- A visible base that carries a horizontal hanging peg on the front post of a greenhouse terminal.
- Peg: its 8 mm spigot enters the plate at the datum, the plate's middle, and is fixed there for good. The spigot's length will be cut to suit. The peg's shoulder is 13 mm across.
- Post: flat sheet with M4 threads 24 mm above and 24 mm below the datum.
- Room on the post: 21 mm to each side of the datum and 43 mm above it. On the left, the last 4.5 mm curve away into the cabinet's corner.
- Load: 20 N downward, 44 mm ahead of the plate's face.
- Hands and sleeves brush past it; spray and fertiliser.
- 60 a year.

With two screws above each other and a peg between them, the plate needs width only in the middle. A diamond, 38 mm wide and 74 mm high, gives that and stays inside the post's room, with only its left tip over the curve. Its corners are rounded to 7 mm for passing hands. That does not blunt the laser-cut edges, which would scratch skin and catch sleeves if they were left square: they are broken by 0.2 mm all round, front and back, before the plate is fitted.

It is laser-cut from 3 mm 304, which welds to a stainless peg and needs no coating. The thickness gives the spigot a 3 mm deep seat, so the weld can be made from the back and dressed flush. The plate then lies flat on the post.

The middle hole is 8.2 mm, for 0.1 mm of play round the spigot. The two 4.5 mm screw holes keep about 7 mm of metal to the edge.

The load is small: 20 N x 47 mm is 0.94 N·m at the post. Prised over the lower tip, 61 mm from the upper screw, it pulls that screw with about 15 N.

The model, in CadQuery:

```python
"""Diamond plate."""

import cadquery as cq

CLEAR = {3: 3.4, 4: 4.5, 5: 5.5, 6: 6.6, 8: 9}  # clearance holes by thread
DIAMOND_W, DIAMOND_H, DIAMOND_T, DIAMOND_R, DIAMOND_SCREWS = 38, 74, 3, 7, 48
PEG_SPIGOT = 8
EDGE_BREAK = 0.2  # all round the outline, front and back, for passing hands and sleeves

across, along = DIAMOND_W / 2 - DIAMOND_R, DIAMOND_H / 2 - DIAMOND_R

plate = (
    cq.Workplane("XY")
    .polyline([(across, 0), (0, along), (-across, 0), (0, -along)])
    .close()
    .offset2D(DIAMOND_R)
    .extrude(DIAMOND_T)
    .faces("|Z")
    .edges()
    .chamfer(EDGE_BREAK)
    .faces(">Z")
    .workplane(origin=(0, 0, DIAMOND_T))
    .hole(PEG_SPIGOT + 0.2)
    .pushPoints([(0, -DIAMOND_SCREWS / 2), (0, DIAMOND_SCREWS / 2)])
    .hole(CLEAR[4])
)

result = plate
```
